This conductor feeds one phase of a servo motor: it connects a 4 mm² supply lead to four coils in parallel, with 19 A continuously and 58 A for seconds. Angles count from the middle of the phase's first tooth, radii from the motor's axis. The four coil ends are 1 mm wires parallel to the axis at 56.5 mm radius, at −6.5° and every 90° from there; the lead arrives from the rear at 53.5 mm and +2.1°. The far ends of the same four coils, at +10° and every 90° from there, and the ends of other coils pass at 55.9 mm radius or more, and the other phases' leads, 3.3 mm thick, at 53.5 mm; all must stay clear. Three such conductors lie one behind the other at 3 mm pitch, insulation included, in a trough free from 43 to 59 mm radius, and are potted. The total is 1,200 a year.

Three phases need the same connection turned by one tooth each time, so one flat part can serve all of them. It is a copper ring 1.5 mm thick, from 86.5 to 97 mm diameter.

Its section is 5.25 × 1.5 = 7.9 mm². Even if the whole current went round one side, it would see 2.4 A/mm² continuously and 7.4 A/mm² for seconds, so it adds little heat inside the resin.

Four tabs 3.6 mm wide reach the coil ends, with 1.15 mm holes that hold the wires for soldering. A wider tab of 5.5 mm with a 2.8 mm hole takes the stranded lead. Everything else stays inside 48.5 mm radius, more than 3 mm from the passing leads and further from the coil ends.

A laser cuts the outline and all the holes in one go, so the positions agree with the winding, and 1,200 pieces do not need a stamping die.

CAD program (CadQuery, mm):

```python
"""Phase ring."""

import math

import cadquery as cq

SLOTS = 12
SLOT_PITCH = 360 // SLOTS
TOOTH_W = 11
TOOTH_ROOT = 57
LINER_T = 0.3
TURN_PITCH = 1.12
LAYERS = (range(0, 12), range(11, 0, -1), range(1, 12), range(10, 0, -1))
BUS_D, BUS_BORE, BUS_T, BUS_TAB, TAIL_HOLE = 97, 86.5, 1.5, 3.6, 1.15
LEAD_LUG = (53.5, 2)
LEAD_LUG_W = 5.5
LEAD_HOLE = 2.8


def swung(point, angle):
    x, y = point
    c, s = math.cos(math.radians(angle)), math.sin(math.radians(angle))
    return (x * c - y * s, x * s + y * c)


WINDING_TO = TOOTH_ROOT - LINER_T


def conductors():
    """Where the wire passes the stack, in the order of winding, for the tooth along +x."""
    return [(WINDING_TO - (place + 0.5) * TURN_PITCH, side * (TOOTH_W / 2 + LINER_T + (layer + 0.5) * TURN_PITCH))
            for layer, places in enumerate(LAYERS) for place in places for side in (-1, 1)]


COIL_STARTS = [swung(conductors()[0], i * SLOT_PITCH) for i in range(SLOTS)]


def bus_ring(tails, lead):
    """A ring with a pierced tab for each coil's tail, and one for its phase lead."""
    ring = cq.Workplane("XY").circle(BUS_D / 2).extrude(BUS_T)
    for (x, y), width in [(tail, BUS_TAB) for tail in tails] + [(lead, LEAD_LUG_W)]:
        plane = cq.Plane(origin=(0.9 * x, 0.9 * y, 0), xDir=(x, y, 0), normal=(0, 0, 1))
        tab = cq.Workplane(plane).slot2D(0.2 * math.hypot(x, y) + width, width).extrude(BUS_T)
        ring = ring.union(tab)
    return (
        ring.cut(cq.Workplane("XY").circle(BUS_BORE / 2).extrude(BUS_T))
        .cut(cq.Workplane("XY").pushPoints(tails).circle(TAIL_HOLE / 2).extrude(BUS_T))
        .cut(cq.Workplane("XY").pushPoints([lead]).circle(LEAD_HOLE / 2).extrude(BUS_T))
    )


result = bus_ring(COIL_STARTS[::3], LEAD_LUG)
```
